On top of a printer's tower a motor grips filament between its wheel and a sprung lever and pushes it into a tube; this part holds the tube's end and the spring's fixed end. From the motor's axis and the tower's top face, the tube's M6 fitting (10 mm hexagon) points along x at y = -6.2, 8.5 mm up, with its seat at x = 20; the spring pushes along x at y = 12, also 8.5 mm up, against a face at x = 6.5, and an M3 screw on its axis limits the lever. The motor below has a 5 mm shaft and M3 threads on a 31 mm square, and the lever's pivot uses the one at (-15.5, -15.5). The tube can pull with 53 N and the spring pushes with 34 N; 3,000 are needed a year.

Both forces act 8.5 mm above the tower's top, so two upright tabs on a common base will do, and the spring's push comes back to the same base at the lever's pivot. I cut it from 2 mm DC01 and bend the tabs up; two bends need no tooling of their own. The tabs' holes start 1.9 mm (fitting) and 2.9 mm (clinch nut) from their bends, and a hole stays round only from about two thicknesses, 4 mm. So both are cut 1 mm small and drilled to size after bending.

The fitting's tab is 12 mm wide and 15 mm high, just over the hexagon. Its hole is 6.2 mm and the fitting is held by a nut. At 53 N, with 7.5 mm from force to the middle of the base's sheet, the foot of its bend sees 398 N mm / 8 mm³ = 50 MPa. The spring's tab is 10 mm wide and sees 38 MPa there at 34 N. DC01 yields at 140 MPa or more. The spring's tab has a clinch nut for the lever's limit screw.

The base borrows two of the motor's own screws, one of them the lever's pivot, so no new holes are needed in the tower. Its outline stays clear of the other two, which can then hold the motor while the plate is off. A 7 mm hole passes the shaft. The plate is tumbled and powder-coated.

The part in FreeCAD (millimetres):

```python
"""Feeder plate. Lies on the tower's top face, z = 0, with upright tabs for the tube's fitting and the spring. The motor's axis stands at x = 50, y = 45."""

import math

import FreeCAD as App
import Part
from FreeCAD import Vector

T = 2
BEND_R = 1.5
M6 = 6
CLEAR3 = 3.4
CLINCH_HOLE = 4.2
CAP_Z = 347
MOTOR_HOLES = 31
FEED_AT, FEED_Z = (50, 45), 355.5  # the motor's axis; the filament's height
FEED_D = 11
FILAMENT_Y = FEED_AT[1] - FEED_D / 2 - 0.7  # the knurl bites 0.2 into it
FITTING_X = 70
SPRING_X = 58.5
SPRING_Y = 57
X = Vector(1, 0, 0)
Y = Vector(0, 1, 0)
Z = Vector(0, 0, 1)


def grid(centre, across, along=None):
    """The four corners of a hole pattern."""
    return [(centre[0] + i * across / 2, centre[1] + j * (along or across) / 2) for i in (-1, 1) for j in (-1, 1)]


def outline(*corners):
    """A polygon; a third number rounds that corner."""
    flat = [Vector(c[0], c[1], 0) for c in corners]
    ends, arcs = [], []
    for k, c in enumerate(corners):
        p = flat[k]
        if len(c) < 3:
            ends.append((p, p))
            arcs.append(None)
            continue
        back = (flat[k - 1] - p).normalize()
        ahead = (flat[(k + 1) % len(flat)] - p).normalize()
        half = back.getAngle(ahead) / 2
        start = p + back * (c[2] / math.tan(half))
        end = p + ahead * (c[2] / math.tan(half))
        middle = p + (back + ahead).normalize() * (c[2] / math.sin(half) - c[2])
        ends.append((start, end))
        arcs.append(Part.Arc(start, middle, end).toShape())
    edges = []
    for k, arc in enumerate(arcs):
        edges.append(Part.LineSegment(ends[k - 1][1], ends[k][0]).toShape())
        if arc:
            edges.append(arc)
    return Part.Face(Part.Wire(edges))


def folded(t, *path):
    """The section of a folded sheet: one face follows path, and the metal lies to its left."""
    p = [Vector(q[0], q[1], 0) for q in path]
    ways = [(b - a).normalize() for a, b in zip(p, p[1:])]
    left = [Z.cross(w) for w in ways]
    near, far = [path[0]], [tuple(p[0] + left[0] * t)[:2]]
    for k in range(1, len(p) - 1):
        outside = ways[k - 1].cross(ways[k]).z > 0
        mitre = p[k] + (left[k - 1] + left[k]) * (t / (1 + left[k - 1].dot(left[k])))
        near.append((*path[k], BEND_R + t * outside))
        far.append((mitre.x, mitre.y, BEND_R + t * (not outside)))
    return outline(*near, path[-1], tuple(p[-1] + left[-1] * t)[:2], *far[::-1])


def across_y(y):
    """Sketch axes x and z; it faces -y."""
    return App.Placement(Vector(0, y, 0), App.Rotation(X, 90)).toMatrix()


(x, y), top = FEED_AT, FEED_Z - CAP_Z
fitting, spring = (FILAMENT_Y - 6, FILAMENT_Y + 6), (SPRING_Y - 5, SPRING_Y + 5)

plate = outline((x - 21, y - 21, 3), (x + 10, y - 21, 3), (x + 10, fitting[0]), (x + 12, fitting[0]), (x + 12, fitting[1]), (x + 10, fitting[1]), (x + 6, y + 5), (x + 3, y + 5),
                (x + 3, y + 21, 1), (x - 21, y + 21, 3)).extrude(Z * T)
fitting_tab = folded(T, (x + 11, 0), (FITTING_X, 0), (FITTING_X, top + 6.5)).transformed(across_y(fitting[0])).extrude(Y * (fitting[1] - fitting[0]))
spring_tab = folded(T, (x + 2, 0), (SPRING_X, 0), (SPRING_X, top + 5)).transformed(across_y(spring[0])).extrude(Y * (spring[1] - spring[0]))
plate = plate.multiFuse([fitting_tab, spring_tab]).removeSplitter()

holes = [Part.makeCylinder(7 / 2, T, Vector(x, y, 0))]
holes += [Part.makeCylinder(CLEAR3 / 2, T, Vector(*c, 0)) for c in grid(FEED_AT, MOTOR_HOLES)[:2]]
holes.append(Part.makeCylinder((M6 + 0.2) / 2, T, Vector(FITTING_X - T, FILAMENT_Y, top), X))
holes.append(Part.makeCylinder(CLINCH_HOLE / 2, T, Vector(SPRING_X - T, SPRING_Y, top), X))

result = plate.cut(holes).removeSplitter()
Part.show(result)
```
